A small crawling robot finds obstacles by the line that a laser throws ahead of a camera. This piece fixes the laser behind the robot's end plate.

- Laser module: a cylinder 6 mm in diameter and 10 mm long.
- Its beam must lean 7° from the plate's normal. An error of 1° moves the line by 9 mm at the 500 mm range, so the angle has to come from the piece itself and not from the fitter.
- The plate has an 8 mm opening for the laser, with an M2 thread 7.2 mm to each side of its centre, on a line square to the lean.
- A circuit board begins 6.7 mm behind the plate, so nothing may reach that far except the laser and its leads.
- Indoor use, no load but knocks.
- 40 a year.

The angle is the whole job, so the bore carries it: 6.02 mm in diameter, drilled and then reamed at 7° in one jig through a flat block. The block lies flush on the plate, so the fitter has no angle to set there. The bore holds only about 4 mm of the laser, so its play has to be small. A plain drilled bore of 6.1 mm would have 0.1 mm of play and let the laser tip by about 1.4° either way, which moves the line by 13 mm at 500 mm and leaves the angle to the fitter. So I ream it 0.02 mm over the laser's measured diameter: 6.02 mm is for a true 6 mm, and a batch that measures otherwise gets its own reamer. That leaves about 0.3°, or under 3 mm on the line, and room for a thin retaining compound. The fitter then only turns the laser until its line lies level.

I mill it from 6061-T6 bar. It keeps its shape and leads the laser's warmth into the plate.

The block is 20 × 12 × 4.2 mm. That thickness guides the laser over about 4 of its 10 mm and leaves 2.5 mm to the circuit board. Two 2.2 mm holes lie 14.4 mm apart, countersunk from the back, so the M2 heads don't use up that gap. Between each countersink and the laser's bore about 2 mm of metal remains.

CAD program (FreeCAD, mm):

```python
"""Laser holder."""

import FreeCAD as App
import Part
from FreeCAD import Vector

CLEAR = {1.6: 1.8, 2: 2.2, 2.5: 2.7, 3: 3.2}  # ISO 273 clearance holes: fine, but medium for M1.6
SUNK = 2.24  # head of an ISO 10642 screw, in diameters
LASER_TILT = 7
LASER_D = 6  # nominal; put in what the batch measures
LASER_PLAY = 0.02  # on the diameter; the bore is reamed, since more play would let the laser tip
LASER_L = 10
HOLDER, HOLDER_SCREW = (20, 12, 4.2), 7.2


def sunk_hole(d, depth, place):
    """Clearance and countersink for an ISO 10642 screw."""
    hole = Part.makeCylinder(CLEAR[d] / 2, depth, place)
    sink = Part.makeCone(SUNK * d / 2, CLEAR[d] / 2, (SUNK * d - CLEAR[d]) / 2, place)
    return hole.fuse(sink)


holder = Part.makeBox(*HOLDER, Vector(-HOLDER[0] / 2, -HOLDER[1] / 2, -HOLDER[2]))
holder = holder.makeFillet(1, [e for e in holder.Edges if e.BoundBox.ZLength > HOLDER[2] / 2])
for x in (-HOLDER_SCREW, HOLDER_SCREW):
    holder = holder.cut(sunk_hole(2, HOLDER[2], Vector(x, 0, -HOLDER[2])))
bore = Part.makeCylinder((LASER_D + LASER_PLAY) / 2, 2 * LASER_L, Vector(0, 0, -LASER_L))
bore.rotate(Vector(0, 0, 0), Vector(1, 0, 0), -LASER_TILT)
holder = holder.cut(bore)

result = holder.removeSplitter()
Part.show(result)
```
